Beside the contacts of a breaker pole, the case wall faces the arc. Give it a separate skin on each side that takes the heat and helps to cool the arc. The same piece should fit left and right.

Datum is the rear of two pegs on the case, each 2.08 mm across and 1.5 long; the other stands 12 mm ahead and 8 above. The pegs rise from shoulders 3 mm across.
- Fixed contact: 15 ahead, 3.8 above. The moving one opens to 9.6 above.
- Arc plates: their entrance lies 5 below, from 4.3 behind to 14.5 ahead.
- Rear arc runner: slopes from 11 ahead, 12.5 above, down to 6 behind, 1 below. It is 6 mm wide and central, as is the front one.
- Between the shoulders of both sides there is 9.6 mm.
- Limits: rear wall 6.6 behind, a conductor 16.6 ahead.

3,000,000 a year.

An unfilled nylon suits this: in the arc its surface gives off gas, which cools the arc. Flame-retardant PA6 is easily moulded.

The thickness follows from the pegs, 1.5 mm. Two liners then leave 9.6 - 3.0 = 6.6 mm between them. The 6 mm runners pass with 0.3 mm each side, so they also keep the liners from coming off.

The outline covers what the arc sweeps. It runs from 5 behind the datum to 16 ahead, and from 4 below, just over the plates' entrance, to 15 above, well past the open contact. Its upper rear edge slopes with the runner, about 3 mm above it, so that the wall behind the runner's edges is covered too.

Two plain 2.0 mm holes grip the pegs by 0.08 mm. The piece is flat with no front or back, so one mould serves both sides. Corners are rounded to 1 mm.

The model, in OpenSCAD:

```openscad
// Arc liner. X runs ahead and Y up; the brief's datum, the rear peg, is at (8, -1).

$fn = 96;

PIN_D = 2;
LINER = [[3, -5], [24, -5], [24, 14], [17, 14], [3, 2]];
LINER_T = 1.5;
LINER_PEGS = [[8, -1], [20, 7]];

module discs(radius, centres) {
    for (centre = centres)
        translate(centre) circle(radius);
}

module shape(corners, radius) {
    offset(r = radius) offset(delta = -radius) polygon(corners);
}

module liner() {
    linear_extrude(LINER_T)
        difference() {
            shape(LINER, radius = 1);
            discs(PIN_D / 2, LINER_PEGS);
        }
}

liner();
```
